Where a drone's wing leaves the fuselage, a removable top deck is notched round it. This piece closes that notch on the left, smooths the air's way and holds the deck's side down. Places are from the centreline and the wing's leading edge.

- The wing is NACA 4412, chord 330 mm, set at 2 degrees. Its leading edge is 12 mm above the deck's lower edge. The piece is glued to it.
- The fuselage is 202 mm in half-width, and the deck's skin is 1.5 mm thick. The fuselage's fixed side ends 1 mm below the deck's lower edge. The deck must lift off.
- Two 2.9 mm tapping screws come through the deck: one 179 mm out and 8 mm ahead, the other 176 mm out and 265 mm back.
- Suction on the deck is about 90 N, shared by eight screws.
- Free room outward to 260 mm.
- Rain must stay out; 60 a year.

Two curved bodies meet here at a slant, in a shape that differs at every point. Printing in PA12 makes it without a mould.

The piece wraps the wing with a 0.15 mm glue line. Out to 203 mm it leads the wing by 15 mm, which also puts solid material under the front screw, and its thickness falls from about 6 mm at 50 mm back to 3 mm at the trailing edge. Beyond 203 mm it thins to 1.2 mm at 226 mm, and its nose runs back to the wing's own, so little step remains in the airflow.

A lip reaches 12 mm under the deck's edge. The deck lies on it on a bed of silicone, which seals against rain. The deck's face and the edge of its notch are coated with release wax before the deck is laid on the silicone, so that no silicone sticks to the deck and it still comes off.

The nose curves up from the fuselage's edge, and alone would leave the notch open below it, about 12 mm high at the tip and 24 mm long, for rain to enter. A web closes it, 3 mm thick and flush with the fuselage's side, from the nose down to the level of the deck's lower edge. Silicone fills the seams of 1 to 3 mm that remain round the nose and under the wing.

Each screw enters a boss 8 mm wide with a 2.3 mm pilot hole. The average load is only 90 / 8 = 11 N a screw, well within a thread cut in nylon.

The part in CadQuery (millimetres):

```python
"""Left wing fairing. x runs left from the centreline, y aft and z up; the wing's leading edge is at y = -95, z = 686."""

import math
import cadquery as cq

BOND = 0.15
SEAM = 1
LEAN = 0.02  # draft of a skin at its parting
PANEL = 4
PILOT = 2.3
X = cq.Vector(1, 0, 0)
Z = cq.Vector(0, 0, 1)
HULL = (
    (-790, 84, 374, 542, 82, 82, 2, 2),
    (-750, 108, 348, 567, 104, 108, 2.3, 2.2),
    (-700, 132, 321, 597, 122, 132, 2.8, 2.5),
    (-600, 164, 276, 639, 132, 146, 3.1, 2.9),
    (-450, 193, 222, 683, 118, 108, 3.3, 3.2),
    (-320, 202, 194, 708, 76, 50, 3.6, 3.5),
    (-250, 202, 188, 715, 77, 42, 3.8, 3.5),
    (-80, 202, 188, 724, 86, 42, 4, 3.5),
    (120, 202, 188, 724, 86, 42, 4, 3.5),
    (350, 202, 188, 712, 74, 42, 3.8, 3.5),
    (420, 202, 196, 704, 74, 52, 3.6, 3.5),
    (540, 187, 240, 678, 105, 100, 3.4, 3.2),
    (660, 143, 318, 635, 112, 115, 2.9, 2.7),
    (760, 86, 404, 584, 86, 86, 2.3, 2.3),
)
HULL_WALL, HULL_X = 1.5, 202
DECK_Z = 673
BAY = (-286, 380)  # between the main frames
BAY_LENGTH = BAY[1] - BAY[0]
DECK = (BAY[0] - PANEL, BAY[1] + PANEL)
DECK_EDGE_SCREWS = ((179, -103), (176, 170))  # x, y: they hold the deck's sides down on the wing's fairings
DECK_BOSS = (12, 6, 8, 14)  # under each: its reach inboard and outboard, its width, and the depth of its pilot hole
WING_Y, WING_Z, INCIDENCE = -95, 686, 2  # leading edge
ROOT_CHORD, WING_FOIL = 330, (0.12, 0.04)  # thickness, camber
TRAILING_EDGE = 2.25
BOOM_X = 580
FAIRING, FAIRING_LAP = ((100, 12, 3), (203, 12, 3), (210, 4, 1.8), (226, 0, 1.2)), 12  # x, lead and thickness of the blend at the wing's root; its lip under the deck
FAIRING_WEB = 3  # thickness of the web that closes the notch under the fairing's nose
STAB_Z = 1178


def block(xs, ys, zs):
    low, size = zip(*((a, b - a) for a, b in (xs, ys, zs)))
    return cq.Workplane("XY", origin=low).box(*size, centered=False)


def about(middle, size):
    return middle - size / 2, middle + size / 2


def between(rows, y):
    """The row at y, on curves that pass through the given rows and never overshoot them."""
    rates = [[(v - u) / (b[0] - a[0]) for u, v in zip(a[1:], b[1:])] for a, b in zip(rows, rows[1:])]
    slopes = [rates[0], *([2 * p * q / (p + q) if p * q > 0 else 0 for p, q in zip(a, b)] for a, b in zip(rates, rates[1:])), rates[-1]]
    k = min(max(sum(r[0] <= y for r in rows) - 1, 0), len(rows) - 2)
    h = rows[k + 1][0] - rows[k][0]
    t = (y - rows[k][0]) / h
    return [(1 + 2 * t) * (1 - t) ** 2 * a + t * (1 - t) ** 2 * h * p + t * t * (3 - 2 * t) * b + t * t * (t - 1) * h * q for a, b, p, q in zip(rows[k][1:], rows[k + 1][1:], slopes[k], slopes[k + 1])]


def row_at(y):
    """The hull's row at y, with the height of its flat side in place of the lower shoulder."""
    return between([(*r[:5], r[3] - r[2] - r[4] - r[5], *r[6:]) for r in HULL], y)


def shoulder_point(y, up, t):
    """A point of the upper (1) or lower (-1) shoulder, from the centre line (t = 0) to the flat side (t = 1)."""
    w, belly, crown, upper, side, full_upper, full_lower = row_at(y)
    tip, h, n = (crown, upper, full_upper) if up > 0 else (belly, crown - belly - upper - side, full_lower)
    s, c = math.sin(t * math.pi / 2), abs(math.cos(t * math.pi / 2))
    r = (s**n + c**n) ** (-1 / n)
    return cq.Vector(w * r * s, y, tip - up * (h - (h - LEAN * w * r * s) * r * c))


def shoulder_inside(y, up, t, wall):
    """The same point, a wall's thickness under the surface."""
    run = shoulder_point(y, up, min(t + 0.001, 1)) - shoulder_point(y, up, max(t - 0.001, 0))
    normal = Z * up if t == 0 else X if t == 1 else cq.Vector(-run.z, 0, run.x).normalized() * up
    flare = (shoulder_point(y + 0.5, up, t) - shoulder_point(y - 0.5, up, t)).dot(normal)
    return shoulder_point(y, up, t) - normal * (wall * math.hypot(1, flare))


def half_outline(y, wall, side, steps=10):
    """Upper shoulder, flat side and lower shoulder at y."""
    shoulders = []
    for up in (1, -1):
        points = [cq.Vector(side * p.x, p.y, p.z) for p in (shoulder_inside(y, up, k / steps, wall) for k in range(steps + 1))]
        ways = [cq.Vector(side, 0, -up * LEAN) * ((points[1] - points[0]).Length * up), cq.Vector(0, 0, -1) * (points[-1] - points[-2]).Length]
        shoulders.append(cq.Edge.makeSpline(points[::up], tangents=ways[::up], parameters=list(range(steps + 1)), scale=False))
    return [shoulders[0], cq.Edge.makeLine(shoulders[0].endPoint(), shoulders[1].startPoint()), shoulders[1]]


def stations(rows):
    return [a[0] + (b[0] - a[0]) * k / 3 for a, b in zip(rows, rows[1:]) for k in range(3)] + [rows[-1][0]]


def body(wall=0):
    """The solid through the hull's rows, less a wall all round."""
    return cq.Solid.makeLoft([cq.Wire.assembleEdges(half_outline(y, wall, 1) + half_outline(y, wall, -1)[::-1]) for y in stations(HULL)])


def hull_top(x, y):
    """The height of the fuselage's skin over (x, y)."""
    w, _, crown, h, _, n, _ = row_at(y)
    return crown - h + (h - LEAN * abs(x)) * (1 - min(abs(x) / w, 1) ** n) ** (1 / n)


def foil_height(chord, foil, up, y):
    """A four-digit NACA section with a blunt trailing edge: the upper (1) or lower (-1) face, y behind the leading edge."""
    (thick, camber), u = foil, y / chord
    mean = camber * (u * (0.8 - u) / 0.16 if u < 0.4 else (1 - u) * (0.2 + u) / 0.36)
    half = 5 * thick * (0.2969 * u**0.5 - 0.126 * u - 0.3516 * u**2 + 0.2843 * u**3 - 0.1036 * u**4)
    return chord * (mean + up * half) + up * u * TRAILING_EDGE / 2


def foil_edge(chord, foil, up, wall=0, end=None, steps=16):
    """That face as a curve across x, a wall's thickness inside, from the leading edge to end."""
    points = [cq.Vector(0, wall, 0)]
    for k in range(1, steps + 1):
        y = (end or chord) * (k / steps) ** 2
        z = foil_height(chord, foil, up, y)
        slope = (foil_height(chord, foil, up, y + 0.01) - z) / 0.01
        inward = cq.Vector(0, slope, -1).normalized() if k < steps else Z * -math.hypot(1, slope)
        points.append(cq.Vector(0, y, z) + inward * (up * wall))
    ways = [cq.Vector(0, 2 * LEAN, up) * (points[1] - points[0]).Length, (points[-1] * 3 - points[-2] * 4 + points[-3]) * 0.5]
    return cq.Edge.makeSpline(points, tangents=ways, parameters=list(range(steps + 1)), scale=False)


def foil_wire(chord, foil, wall=0, end=None):
    upper, lower = (foil_edge(chord, foil, up, wall, end) for up in (1, -1))
    return cq.Wire.assembleEdges([upper, cq.Edge.makeLine(upper.endPoint(), lower.endPoint()), lower])


WING = cq.Location((0, WING_Y, WING_Z), (1, 0, 0), -INCIDENCE)  # the chord plane, in which the skins are drawn


def wing_point(behind, up):
    """A point of the wing's upper (1) or lower (-1) face at its root, so far behind the leading edge."""
    return (WING * cq.Location((0, behind, foil_height(ROOT_CHORD, WING_FOIL, up, behind)))).toTuple()[0]


def touch(curve, y, radius):
    """How far along the curve a circle touches it from +x, with the circle's centre at y."""
    low, high = 0.0, 1.0
    for _ in range(40):
        middle = (low + high) / 2
        if curve.positionAt(middle).y - radius * curve.tangentAt(middle).x < y:
            low = middle
        else:
            high = middle
    return (low + high) / 2


def deck_notch(radius=6):
    """Seen from above, where the left wing comes out of the top deck. radius: of its inboard corners."""
    points = []
    for behind in (0, 6, 20, 50, 100, 160, 220, 280, ROOT_CHORD):
        _, top_y, top_z = wing_point(min(behind + 3, ROOT_CHORD), 1)
        points.append((max(x for x in range(HULL_X - 3) if hull_top(x + 2, top_y) > top_z + 2.5), WING_Y - SEAM + behind * (1 + 2 * SEAM / ROOT_CHORD)))
    points[0] = (points[0][0], points[0][1] - sum(FAIRING[0][1:]))
    front, back = points[0][1], points[-1][1]
    curve = cq.Edge.makeSpline([cq.Vector(x, y, 0) for x, y in points])
    start, end = touch(curve, front + radius, radius), touch(curve, back - radius, radius)
    front_corner, back_corner = (
        cq.Vector(curve.positionAt(d).x + radius * curve.tangentAt(d).y, y, 0) for d, y in ((start, front), (end, back))
    )
    side = curve.trim(curve.paramAt(start), curve.paramAt(end))
    outer_back, outer_front = cq.Vector(HULL_X + 30, back, 0), cq.Vector(HULL_X + 30, front, 0)
    outline = cq.Wire.assembleEdges(
        [
            side,
            cq.Edge.makeTangentArc(side.endPoint(), curve.tangentAt(end), back_corner),
            cq.Edge.makeLine(back_corner, outer_back),
            cq.Edge.makeLine(outer_back, outer_front),
            cq.Edge.makeLine(outer_front, front_corner),
            cq.Edge.makeTangentArc(front_corner, X * -1, side.startPoint()),
        ]
    )
    return cq.Sketch().face(outline)


def deck_seats():
    """On the top deck's skin, Z out of it."""
    tops = [(x, y, hull_top(x, y)) for x, y in DECK_EDGE_SCREWS]
    return [cq.Plane((x, y, z), normal=(z - hull_top(x + 0.01, y), z - hull_top(x, y + 0.01), 0.01)) for x, y, z in tops]


def make_left_wing_fairing():
    """Blends the wing into the fuselage and fills the deck's notch. The deck's edge lies on its lip, on a bed of silicone"""
    sections = [foil_wire(ROOT_CHORD + ahead, WING_FOIL, -wall).moved(WING * cq.Location((x, -ahead, 0))) for x, ahead, wall in FAIRING]
    notch = deck_notch()
    deck = (
        block((0, BOOM_X), DECK, (DECK_Z - 10, STAB_Z))
        .cut(cq.Workplane(obj=body(HULL_WALL + BOND)))
        .cut(cq.Workplane("XY", origin=(SEAM / 2, 0, DECK_Z - 20)).placeSketch(notch).extrude(100))
    )
    # under the nose, flush with the fuselage's side
    web = (
        block((HULL_X - 20, HULL_X), (WING_Y - sum(FAIRING[0][1:]) + 1, WING_Y + 10), (DECK_Z + SEAM, WING_Z))
        .intersect(cq.Workplane(obj=body()))
        .cut(cq.Workplane(obj=body(FAIRING_WEB)))
    )
    outline = (
        cq.Workplane("XY", origin=(-FAIRING_LAP, 0, DECK_Z + BOND))
        .placeSketch(notch)
        .extrude(80)
        .union(block((HULL_X + 10, HULL_X + 60), about(0, BAY_LENGTH), (DECK_Z + BOND, DECK_Z + BOND + 80)))
    )
    part = cq.Workplane(obj=cq.Solid.makeLoft(sections, True)).intersect(outline)
    for (x, y), seat in zip(DECK_EDGE_SCREWS, deck_seats()):
        part = part.union(block((x - DECK_BOSS[0], x + DECK_BOSS[1]), about(y, DECK_BOSS[2]), (WING_Z - 4, hull_top(0, y))))
        part = part.cut(cq.Workplane(seat).circle(PILOT / 2).extrude(-DECK_BOSS[3]))
    part = part.union(web)
    wing = foil_wire(ROOT_CHORD, WING_FOIL, -BOND, end=ROOT_CHORD + 1).moved(WING)
    part = part.cut(cq.Workplane("YZ").add(wing).toPending().extrude(BOOM_X))
    for length, height in ((ROOT_CHORD - 45, 8), (ROOT_CHORD, 2)):
        part = part.cut(block((0, BOOM_X), (WING_Y + 22, WING_Y + 22 + length), about(DECK_Z, height)))
    return part.cut(deck)


result = make_left_wing_fairing()
```
